Four corner posts tie a sheet-steel cabinet to its welded base frame. Under each post something must spread the load and take the hold-down screws.

- The post is a 20 × 40 mm steel tube with 2 mm walls. Its long side runs along the side wall and touches it, and its outer end is the datum.
- The part lies on the wall's inward flange, 1.5 mm thick. The bend has an inside radius of 1.5 mm, and the flange reaches 33.5 mm in from the wall. Its only holes under the part are two of 9 mm, over the base's threads.
- Two M6 threads in the base lie 54.5 and 76.5 mm from the datum and 15.5 mm from the wall. Both frames are welded, so they may be 1.5 mm out in any direction.
- The screws have washers 17 mm across.
- When someone pushes the cabinet's top, one corner lifts with 200 N.
- 1,200 are needed a year.

The screws sit beside the post, so this plate works as a short lever. From the post's face to the nearer screw is 14.5 mm, and 200 N × 14.5 mm on a section of 28 × 6 mm gives 17 MPa. S235 carries that easily and welds to the post.

It is a plain laser-cut plate, 88 × 28 × 6 mm. The width is centred on the screw line, so the plate stops 1.5 mm short of the wall and clears the inside of the bend. The length leaves 3 mm beyond the outer washer.

Both screw holes are 9 mm, which gives an M6 screw the 1.5 mm of play each way that two weldments need; the washers bridge them. A third hole, 7 mm, opens into the post halfway along its long side, so that the tube is not a sealed space. As drawn, with only its two screw holes, the wall's flange covers this hole, and it neither vents nor drains the tube. So the wall's designer is asked for a 9 mm hole in the flange under each post, in line with this one, 20 mm from the datum and 15.5 mm from the wall, cut before the cabinet is welded. It is 1 mm larger all round, so the plate may lie that far off and still leave the 7 mm clear. That opens the tube for welding and coating; once the cabinet stands on its base, the base frame covers the hole again. The corners are rounded to 2 mm.

The model, in OpenSCAD:

```openscad
// Post foot. Its origin is under the post's outer end; two screws tie it to the base.

$fn = 96;

FLOAT = 9;  // M6 holes whose pattern spans a weldment: 1.5 of play each way

SHEET = 1.5;
POST_FOOT = [28, 88, 6];
SHELL_Y = [66, 88];
POST_TUBE = [20, 40, 2];
RECESS = 10;

width = POST_FOOT[0];
length = POST_FOOT[1];
t = POST_FOOT[2];

linear_extrude(t)
    difference() {
        offset(r = 2) offset(delta = -2)
            translate([-width / 2, 0]) square([width, length]);

        for (y = SHELL_Y)
            translate([0, y - RECESS - SHEET]) circle(d = FLOAT);

        translate([0, POST_TUBE[1] / 2]) circle(d = 7);  // vents the post, once the wall's flange has the 9 mm hole asked for
    }
```
